- Pulls the bead chain of a roller blind: 4.5 mm beads at 6 mm pitch on a thin cord, under 1.5 mm.
- The chain comes from above and wraps the lower half.
- Pull 44 N, from a drive rated at 0.45 N m; double at a stall. At 40 rpm the chain must make at least 30 mm/s.
- Shaft: 5.97 mm, with a flat 4.985 over, 11.2 long from the tip.
- Along the shaft there is 12.5 mm of room, from 0.5 in front of the tip to a fixed deck. Radius of the room: 18 mm.
- A customer changes it by hand, without tools, and may put it on either way round. It must not drop off while the cover is open.
- Two mould slides at most; 100,000 a year.

Torque sets the size. Ten pockets give a pitch radius of 9.71 and need 0.43 N m for 44 N; eleven would need 0.47. Ten also move 60 mm per turn, or 40 mm/s.

Acetal slides well against the beads and moulds accurately. Each half of the mould forms one side, and two slides form the cord's groove.

Pockets are 4.6 wide for the 4.5 beads. Each tooth flank is an arc of 6 - 2.25 = 3.75 about the next pocket, the path a bead takes as it swings in round its seated neighbour. The groove, 1.6 wide, lies below the straight run of the cord.

The wheel is 11 long at the hub and 8.4 at the teeth, cored to a 2 mm web with cross ribs so that no section is thick. Both sides are alike.

The D-bore has 0.05 play all round. Three small ribs in it, crushed by 0.025, keep the wheel on the shaft yet let fingers pull it off.

The model, in CadQuery:

```python
"""Chain wheel."""

import math
import cadquery as cq

DRAFT = 0.6
RIB_DRAFT = 1
SHAFT_D = 6
SHAFT_FLAT = 5
RUNNING = 0.03
POCKETS, BEAD_D, BEAD_PITCH, CORD_GROOVE, POCKET_D, TOOTH_TIP = 10, 4.5, 6, 1.6, 4.6, 11.1
WHEEL_L, WHEEL_W, WHEEL_HUB, WHEEL_WEB, WHEEL_RIM, WHEEL_LAND, WHEEL_PLAY = 11, 8.4, 9, 2, 6.1, 5.6, 0.1
CRUSH_RIB, CRUSH_RIB_L, CRUSH_RAMP, CRUSH = 0.8, 1.5, 4, 0.025  # three ribs in the bore hold the wheel with about 12 N
CHAIN_R = BEAD_PITCH / 2 / math.sin(math.pi / POCKETS)
GROOVE_R = CHAIN_R * math.cos(math.pi / POCKETS) - CORD_GROOVE / 2  # clear of the cord, which runs straight from bead to bead


def polar(radius, angle):
    return radius * math.cos(angle), radius * math.sin(angle)


def peg(at, diameter, start, end, draft):
    """A round boss or core pin that narrows from its start."""
    length = abs(end - start)
    tip = diameter / 2 - length * math.tan(math.radians(draft))
    direction = cq.Vector(0, 0, 1 if end > start else -1)
    return cq.Solid.makeCone(diameter / 2, tip, length, cq.Vector(*at, start), direction)


def d_section(diameter, over_flat, z=0):
    """A round section with one flat, which faces Y."""
    radius = diameter / 2
    y = over_flat - radius
    x = math.sqrt(radius**2 - y**2)
    return cq.Workplane("XY", origin=(0, 0, z)).moveTo(-x, y).threePointArc((0, -radius), (x, y)).close()


def sprocket(height):
    """Each flank is an arc about the next pocket, so that a bead swings in and out about its seated neighbour."""
    tooth = cq.Workplane("XY").circle(TOOTH_TIP).extrude(height)
    for angle in (0, 2 * math.pi / POCKETS):
        swing = cq.Workplane("XY").moveTo(*polar(CHAIN_R, angle)).circle(BEAD_PITCH - BEAD_D / 2).extrude(height)
        tooth = tooth.intersect(swing)
    body = cq.Workplane("XY").polygon(POCKETS, 2 * CHAIN_R).extrude(height)
    for i in range(POCKETS):
        body = body.union(tooth.rotate((0, 0, 0), (0, 0, 1), i * 360 / POCKETS))
    pockets = cq.Workplane("XY").polarArray(CHAIN_R, 0, 360, POCKETS).circle(POCKET_D / 2).extrude(height)
    return body.cut(pockets)


def make_chain_wheel():
    """Pockets for the beads, a groove for the cord between them, and a D-bore that slides on by hand; the same either way round"""
    journal, flat = (SHAFT_D - RUNNING) / 2, SHAFT_FLAT - SHAFT_D / 2
    bore = 2 * journal + WHEEL_PLAY, journal + flat + WHEEL_PLAY
    wheel = (
        sprocket(WHEEL_W / 2)
        .cut(cq.Workplane(obj=peg((0, 0), 2 * WHEEL_RIM, WHEEL_W / 2, WHEEL_WEB / 2, RIB_DRAFT)))
        .union(cq.Workplane(obj=peg((0, 0), WHEEL_HUB, 0, WHEEL_L / 2, RIB_DRAFT)))
    )
    spoke = cq.Workplane("XY").rect(2 * WHEEL_RIM + 1, 1.2).extrude(WHEEL_W / 2 - 0.5)
    for angle in (45, -45):
        wheel = wheel.union(spoke.rotate((0, 0, 0), (0, 0, 1), angle))
    wheel = (
        wheel.cut(cq.Workplane("XY").circle(TOOTH_TIP + 1).circle(GROOVE_R).extrude(CORD_GROOVE / 2))
        .cut(d_section(*bore).extrude(WHEEL_LAND / 2))
        .cut(d_section(*bore, z=WHEEL_LAND / 2).extrude((WHEEL_L - WHEEL_LAND) / 2, taper=-DRAFT))
    )
    wheel = wheel.faces(">Z").wires(cq.selectors.LengthNthSelector(0)).edges().chamfer(0.4)
    for radius, angle in ((flat, 90), (journal, 210), (journal, 330)):
        at = polar(radius - CRUSH + CRUSH_RIB / 2, math.radians(angle))
        wheel = wheel.union(cq.Workplane(obj=peg(at, CRUSH_RIB, 0, CRUSH_RIB_L, CRUSH_RAMP)))
    return wheel.mirror("XY", union=True)


result = make_chain_wheel()
```
